Each slot of a motor stator holds halves of two coils from different phases. This part shuts the slot's mouth and keeps the phases apart, before epoxy is cast round everything under vacuum.

Measured from the motor's axis along the slot's centreline: the mouth is 4 mm wide. Behind it the tooth tips have a flat back at 52.04, reaching 6.7 to each side. The slot liner's lips slope away from that face at 15 degrees, up to 53.4 where they end, 1.75 from the centreline. Between the coils a lane 3.5 wide runs out to the liner's floor at 75.06. The stack is 180 long, and the liners stand out 1.5 at each end.

The part goes in endwise after winding. It must insulate 200 V windings in class F heat (155 °C). We use 36,000 a year.

The section is constant along the slot, so an extruded PPSU profile cut to length does the job. The plastic keeps its shape at 155 °C, and one extrusion die serves all 36,000.

The section is a T. Its head is 8.4 mm wide and overlaps the 4 mm mouth by 2.2 on each side. The head's back follows the 15 degree slope of the liner's lips with 0.05 play, so it is trapped between tips and lips and cannot fall into the bore.

The web is 1 mm thick and stands in the middle of the 3.5 mm lane. That leaves 1.25 each side for resin to flow in. It ends at 74.76, 0.3 short of the liner's floor on the centreline. The floor slopes inward at 15 degrees to each side, which leaves 0.17 at the web's corners, so the wedge slides in without jamming. At 183 mm it is as long as the liners, and the phases stay parted right to the slot's ends.

CAD program (FreeCAD, mm):

```python
"""Slot wedge."""

import math
import FreeCAD as App
import Part
from FreeCAD import Vector

STACK_L = 180
TEETH = 12
TOOTH_W = 14
TOOTH_FROM = 52
TOOTH_TO = 73
LINER_T = 0.5
LINER_OVER = 1.5
WEDGE_W, WEDGE_PLAY, SEPARATOR_T = 8.4, 0.05, 1


def polar(r, angle):
    return r * math.cos(math.radians(angle)), r * math.sin(math.radians(angle))


def lean(depth, angle):
    return depth * math.tan(math.radians(angle))


def mirrored(points):
    return [(x, -y) for x, y in points]


HALF_PITCH = 180 / TEETH
LINER_L = STACK_L + 2 * LINER_OVER


def on_tooth(u, v):
    """A point u out along a tooth and v beside it, in the frame of the slot on its clockwise side."""
    (ux, uy), (vx, vy) = polar(u, HALF_PITCH), polar(v, HALF_PITCH - 90)
    return ux + vx, uy + vy


def beside_slot(u, width):
    """How far beside its middle a tooth, at u, meets a lane of that width down the slot."""
    return lean(u, HALF_PITCH) - width / 2 / math.cos(math.radians(HALF_PITCH))


def slot_floor(inset):
    return (TOOTH_TO - inset) / math.cos(math.radians(HALF_PITCH))


TIP_BACK = on_tooth(TOOTH_FROM, TOOTH_W / 2)[0]  # the wedge lies on this face of the tooth tips


def wedge_outline():
    """Its head shuts the slot's mouth under the liner's lips; its web stands in the lane and parts the two phases."""
    under_lip = [on_tooth(TOOTH_FROM - WEDGE_PLAY, beside_slot(TOOTH_FROM - WEDGE_PLAY, width)) for width in (WEDGE_W, SEPARATOR_T)]
    side = [(TIP_BACK, WEDGE_W / 2), *under_lip, (slot_floor(LINER_T) - 0.3, SEPARATOR_T / 2)]
    return mirrored(side) + side[::-1]


def make_slot_wedge():
    points = [Vector(x, y, 0) for x, y in wedge_outline()]
    outline = Part.makePolygon(points + points[:1])
    return Part.Face(outline).extrude(Vector(0, 0, LINER_L))


result = make_slot_wedge()
Part.show(result)
```
